One washer for six places in a shelf robot, 12,000 a year. Each is held by an M6 button-head screw, head 3.3 mm high.

Four sit on top of the lift's guide posts, 19.65 mm across. The rising frame has a 21 mm bore at the bottom of a 32 mm well, and the washer has to catch its ledge as the top stop. If a switch fails, the drive can pull up with 16 kN in all, as the lift's cranks stand steep there.

The other two hold pinions on splined shafts. The splined bores measure 25.2 mm across. One pinion has a recess 30 mm wide and 7.5 mm deep, and nothing may stand out of it.

The six places leave a narrow window. The washer must be wider than the 25.2 mm spline and smaller than the 30 mm recess, so 28 mm. That also overlaps the frame's 21 mm bore by 3.5 mm all round and drops freely into the 32 mm well. For thickness, the recess allows 7.5 − 3.3 = 4.2 mm under the screw head, and I use 4.

As the top stop it is pushed up at its rim and held in the middle by the screw head, 7 mm further in. With four sharing the 16 kN, each bends with 4,000 / π × 7 = 8,900 Nmm across a 21.4 × 4 mm section, or 156 MPa. S355 holds that, but one washer alone could not take it all. The hole is 6.6 mm for the M6 screw.

It is a plain flat ring, laser-cut from plate, tumbled to take off the sharp edges and zinc plated.

The part in CadQuery (millimetres):

```python
"""End washer."""

import cadquery as cq

CLEAR = {3: 3.4, 4: 4.5, 5: 5.5, 6: 6.6, 8: 9, 10: 11}

WASHER = (28, 4)
outside = WASHER[0]
bore = CLEAR[6]
length = WASHER[1]

result = cq.Workplane("XY").circle(outside / 2).circle(bore / 2).extrude(length)
```
